- Joins a toy boat's motor to its long propeller shaft, in line.
- Datum: the motor's front face; distances run aft, mm.
- Motor spindle: 2.0 across, knurled, ending at 10.5. The motor's case and lid reach 2.1.
- Propeller shaft: 1.5 across, steel, knurled for its last 4, starting at 11.5.
- The spindle side is pressed on in the factory; a child pushes the shaft in with a thumb.
- Torque 0.4 mN m, 0.8 at peak, at up to 1,820 rpm. A 4 N side push may come on the propeller, 118 aft.
- When the drive is lowered it passes a deck slot: keep within 8 across.
- Splashed with fresh water.
- We need 30,000 a year.

The two ends want different fits. The factory end is a plain bore 0.05 mm under the 2 mm spindle and 7 mm deep. At the child's end the bore has 0.1 mm of play, and only three lands, 1.2 mm long and 0.04 mm under the shaft, grip it. A tight bore over the full 14 mm would be too much for a thumb.

The permanent press strains the bore by about 2.5%, so I choose acetal, which is tough and springy, and mould it with a core pin from each end. The pins meet in a 1 mm web that stops both shafts; a 1 mm vent lets air out.

The hub is 5.6 mm across around the spindle and tapers to 4.2 mm, for 22 mm in all. Just past the taper, a 4 N push on the propeller gives at most 4 x 103 / 7.1 = 58 MPa, under acetal's yield of about 65 MPa but with little to spare.

The model, in build123d:

```python
"""Coupler. z runs aft from its fore end, which lies 3.5 mm aft of the motor's front face."""

from math import radians, tan
from build123d import *

DRAFT = 1
EDGE_R = 0.4
LEAD_IN = 0.3
SPINDLE_D = 2
COUPLER_D, COUPLER_L = 4.2, 22
COUPLER_HUB_D, COUPLER_HUB_L, COUPLER_CONE_L = 5.6, 9, 2  # behind the case
COUPLER_GRIP, COUPLER_WEB, COUPLER_VENT_D = 7, 1, 1
COUPLER_LAND_L = 1.2
LAND_W = 0.2
SPINDLE_TIGHT, SHAFT_TIGHT, SHAFT_PLAY = 0.05, 0.04, 0.1  # on the diameter
SHAFT_D = 1.5


def turned(points):
    """A solid of revolution about z, from (radius, z) corners."""
    with BuildPart() as solid:
        with BuildSketch(Plane.XZ):
            with BuildLine():
                Polyline(*points, close=True)
            make_face()
        revolve(axis=Axis.Z)
    return solid.part


def shaft_socket(depth, land_l):
    """A bore for the long shaft, rising from its floor at z = 0. It guides with play, and only three short lands grip, so that a thumb pushes the shaft home."""
    guide = (SHAFT_D + SHAFT_PLAY) / 2
    with BuildPart() as socket:
        add(turned([(0, 0), (guide, 0), (guide, depth - LEAD_IN), (guide + LEAD_IN, depth), (0, depth)]))
        with BuildSketch():
            with PolarLocations(guide, 3, 60):
                Rectangle(LAND_W, LAND_W)
            Circle((SHAFT_D - SHAFT_TIGHT) / 2, mode=Mode.SUBTRACT)
        extrude(amount=land_l, mode=Mode.SUBTRACT)
    return socket.part


motor, vent = (SPINDLE_D - SPINDLE_TIGHT) / 2, COUPLER_VENT_D / 2
hub, nose, slope = COUPLER_HUB_D / 2, COUPLER_HUB_L + COUPLER_CONE_L, tan(radians(DRAFT))
seat = COUPLER_GRIP + COUPLER_WEB
socket = shaft_socket(COUPLER_L - seat, COUPLER_LAND_L)
with BuildPart() as coupler:
    add(turned([(0, 0), (hub - COUPLER_GRIP * slope, 0), (hub, COUPLER_GRIP), (hub - (COUPLER_HUB_L - COUPLER_GRIP) * slope, COUPLER_HUB_L),
                (COUPLER_D / 2, nose), (COUPLER_D / 2 - (COUPLER_L - nose) * slope, COUPLER_L), (0, COUPLER_L)]))
    ends = coupler.edges().filter_by(GeomType.CIRCLE).group_by(Axis.Z)
    fillet(ends[0] + ends[-1], EDGE_R)
    # Bores for the motor's 2 mm spindle and the long shaft, which both stop on a vented web
    add(turned([(0, 0), (motor + LEAD_IN, 0), (motor, LEAD_IN), (motor, COUPLER_GRIP), (vent, COUPLER_GRIP), (vent, seat), (0, seat)]), mode=Mode.SUBTRACT)
    with Locations((0, 0, seat)):
        add(socket, mode=Mode.SUBTRACT)

result = coupler.part
```
